An obstacle radar looks ahead from the front of a spraying drone's plastic tank. It needs a support that keeps it upright and facing forward. Measure from the tank's flat top face and from the line of its two front threads.

- Tank: two M4 threads in the top face, 40 mm apart. The tank's front bulges to 20 mm ahead of their line.
- Radar: 110 g, with its flat back 24 mm ahead of that line. It has four holes for M3 screws, 70 mm apart across and 50 mm in height. The upper pair is 19 mm below the top face.
- The radar's screws go in from the front, since the tank blocks the back.
- Load: 11 N in a hard landing, with rotor vibration.
- Spray and rain reach it. 1,000 a year.

Threads on a top face and a radar on a vertical plane make an angle, so I cut one blank from 2 mm 5052-H32 and fold it once. That needs no tool of its own.

The foot is 68 mm wide and takes the two M4 screws. The upright drops 80 mm below the tank's top, past the lower radar holes. Its front face is 24 mm ahead of the threads, so with 2 mm sheet it clears the tank's bulge by 2 mm.

No spanner fits behind it, so M3 nuts are clinched into four 4.2 mm holes before assembly, and the radar is screwed on from the front.

The upright widens from 80 mm near the top to 110 mm at its lower edge.

CAD program (OpenSCAD, mm):

```openscad
// Radar bracket, in the tank's frame: z is up, with the tank's top face at z = 62; -y is forward, with the two front threads at y = -156.

$fn = 96;
eps = 0.01;

TANK_TOP = 62;
BRACKET_INSERTS = [[-20, -156], [20, -156]];
BRACKET_T = 2;
BRACKET_Y = -180;
BRACKET_FOOT = -148;
BRACKET_HALF = [34, 55];
BRACKET_LOW = -18;
RADAR_Z = 19;
RADAR_SCREWS = [for (x = [-35, 35], z = [-26, 24]) [x, z]];

t = BRACKET_T;
half = BRACKET_HALF[0];

// A whole outline from its half at +x.
function halved(points) = concat(
    points,
    [for (i = [len(points) - 1 : -1 : 0]) if (points[i][0] != 0) [-points[i][0], points[i][1]]]
);

// The upright of the radar bracket, from the start of its bend at height top.
module bracket_face(top, r = 3) {
    shoulder = [half + 6, top - 5];
    lean = atan2(BRACKET_HALF[1] - shoulder[0], shoulder[1] - BRACKET_LOW);
    centre = [BRACKET_HALF[1] - r * tan((90 + lean) / 2), BRACKET_LOW + r];
    steps = 32;
    corner = [for (i = [0 : steps])
        let (a = -90 + (90 + lean) * i / steps)
        centre + r * [cos(a), sin(a)]];
    polygon(halved(concat(corner, [shoulder, [half, top - 3], [half, top]])));
}

// The bend and the foot, seen along x, from the centre of the bend.
module bend_and_foot() {
    intersection() {
        difference() {
            circle(r = 2 * t);
            circle(r = t);
        }
        translate([-2 * t, 0]) square(2 * t);
    }
    translate([0, t]) square([BRACKET_FOOT - BRACKET_Y - 2 * t, t]);
    // a short leg that runs into the upright
    translate([-2 * t, -1]) square([t, 1]);
}

difference() {
    union() {
        translate([0, BRACKET_Y + 2 * t, TANK_TOP - t])
            rotate([90, 0, 90])
                linear_extrude(2 * half, center = true)
                    bend_and_foot();
        translate([0, BRACKET_Y + t, 0])
            rotate([90, 0, 0])
                linear_extrude(t)
                    bracket_face(TANK_TOP - t);
    }
    for (at = BRACKET_INSERTS)
        translate([at[0], at[1], TANK_TOP - eps])
            cylinder(d = 4.5, h = t + 2 * eps);
    for (s = RADAR_SCREWS)
        translate([s[0], BRACKET_Y - eps, RADAR_Z + s[1]])
            rotate([-90, 0, 0])
                cylinder(d = 4.2, h = t + 1);
}
```
